On top of a mulching head, a frame pushes stems over before they are cut. Its crossbar and the two arms behind it are 40 mm square tubes with 3 mm walls and 6 mm corner radii, welded at right angles in one plane. Stiffen each of the two inner corners with one piece, the same for left and right.

Take the corner between the arm's inner face and the crossbar's rear face as datum. Other plates cover the arm's inner face beyond 247 mm from it; on the crossbar the first 200 mm are free. A stem can push with 5 kN, anywhere along the bar and from any side. The frame meets bark, rain and knocks, and is painted as a whole. 120 a year.

A straight strut across the corner turns racking into plain push and pull. If one strut took all of a 5 kN side push, it would carry 5 / sin 35° = 8.7 kN, about 29 MPa in a 30 × 30 × 3 mm S355 tube. A push square to the frame's plane is harder on it, for there the strut bends. With 5 kN at its foot on the crossbar, the strut and the arm are about equally stiff and take half each: 2.5 kN × 232 mm = 580 N m, about 250 MPa on the tube's section modulus of 2.34 cm³. S355 yields at 355 MPa, so the tube holds with 1.4 in hand. The neighbours allow no wider one: 30 mm on a 40 mm face leaves 5 mm each side for a fillet weld. That face starts to round 1 mm inside the strut's edges, but the gap there is only 0.1 mm, which the weld fills.

It lies at 35° to the arm. Its centre line meets the arm 190 mm from the corner and the crossbar at 133 mm, which makes it 232 mm long. The mitred foot on the arm ends at 216 mm, before the other plates begin.

Both ends are saw cuts, one for each face, so the stock tube needs no other work. Turned over, the same piece fits the other corner. The welds close its ends against water.

CAD program (build123d, mm):

```python
"""Brace. The origin is where its centre line meets the arm's inner face, 190 from the corner that is the brief's datum;
x runs along the strut to the crossbar, and z is square to the frame's plane."""

import math
from build123d import *

FRAME_WALL = (3, 6)
BRACE = 30
BRACE_ANGLE = 35


def sin(degrees):
    return math.sin(math.radians(degrees))


def cos(degrees):
    return math.cos(math.radians(degrees))


def tan(degrees):
    return math.tan(math.radians(degrees))


def line_through(corners, closed=False, bevel=False):
    """Straights through the corners; a corner's third number is its radius, or its chamfer."""
    points, runs = [Vector(c[0], c[1]) for c in corners], []
    for k, (corner, p) in enumerate(zip(corners, points)):
        if len(corner) < 3 or not corner[2]:
            runs.append((p, None, p))
            continue
        back, on = (points[k - 1] - p).normalized(), (points[(k + 1) % len(points)] - p).normalized()
        half = back.get_angle(on) / 2
        reach = corner[2] if bevel else corner[2] / tan(half)
        a, b, crown = p + back * reach, p + on * reach, p + (back + on).normalized() * (corner[2] / sin(half) - corner[2])
        runs.append((a, Edge.make_line(a, b) if bevel else Edge.make_three_point_arc(a, crown, b), b))
    edges = []
    for (_, turn, end), after in zip(runs, runs[1:] + [runs[0] if closed else None]):
        edges += [turn] if turn else []
        if after and (after[0] - end).length > 1e-6:
            edges.append(Edge.make_line(end, after[0]))
    return Wire(edges)


def outline(*corners, bevel=False):
    face = Face(line_through(corners, True, bevel))
    return face if face.normal_at().Z > 0 else -face


def box_section(w, h, wall, radius):
    with BuildSketch() as section:
        RectangleRounded(w, h, radius)
        RectangleRounded(w - 2 * wall, h - 2 * wall, radius - wall, mode=Mode.SUBTRACT)
    return section.sketch


def mitred(w, h, length, start, end):
    """A box section along x in the open part; its ends are mitred about z by those angles."""
    extrude(Plane.YZ.offset(-w) * box_section(w, h, *FRAME_WALL), length + 2 * w, dir=(1, 0, 0))
    extrude(outline(*[(x + y * tan(a), y) for x, a, ys in ((0, start, (w, -w)), (length, end, (-w, w))) for y in ys]), h, both=True, mode=Mode.INTERSECT)


BRACE_ROOT = 190
BRACE_L = BRACE_ROOT / cos(BRACE_ANGLE)

with BuildPart() as brace:
    mitred(BRACE, BRACE, BRACE_L, BRACE_ANGLE - 90, BRACE_ANGLE)

result = brace.part
```
